One small ring is to do two jobs on a garden trampoline. In pairs, it buckles a strap: 20 mm webbing, 0.5 mm thick, goes through both rings and back between them, and must stay pinched. Singly, it is the eye for a snap hook on the net's door, whose hook is 10 mm wide and 4 mm thick. In both uses a sewn tab of the same webbing holds the ring.

Take 200 N as the worst pull, all on one ring, from someone hauling on the door. Each trampoline has 21, so 420,000 a year, and they hang in the rain. Price counts.

A ring bent from wire, with its ends left unwelded, is the cheapest form at this number. The ends meet in the middle of the straight side, where the sewn tab covers them.

That side is straight for 24 mm, so 20 mm webbing lies flat on it. The opposite side is straight for 20 mm too, so a strap is pinched across its full width. Inside, the ring is 32 mm wide and 18 mm deep, and the hook passes easily.

Without a weld, each half works as a hook. At 200 N the tab puts 100 N on each half, about 13 mm from the side of the ring: 1,300 N·mm on 4 mm wire is 207 MPa, and the direct pull adds 8. S235 just holds. A 3 mm wire would see about 490 MPa and open. Zinc plating protects it.

The model, in CadQuery:

```python
"""D-ring."""

import cadquery as cq

BUTT = 0.1
D_WIRE, D_BAR, D_SIDE, D_HEEL, D_BOW = 4, 24, 8, 6, 8  # for 20 mm webbing; its ends meet unwelded

# A centre line in the XY plane, from the origin along X.
line = (
    cq.Workplane("XY")
    .line(D_BAR / 2, 0)
    .tangentArcPoint((D_HEEL, D_HEEL))
    .line(0, D_SIDE)
    .tangentArcPoint((-D_BOW, D_BOW))
    .line(-(D_BAR + 2 * (D_HEEL - D_BOW)), 0)
    .tangentArcPoint((-D_BOW, -D_BOW))
    .line(0, -D_SIDE)
    .tangentArcPoint((D_HEEL, -D_HEEL))
    .line(D_BAR / 2 - BUTT, 0)
    .wire()
)

result = cq.Workplane("YZ").circle(D_WIRE / 2).sweep(line)
```
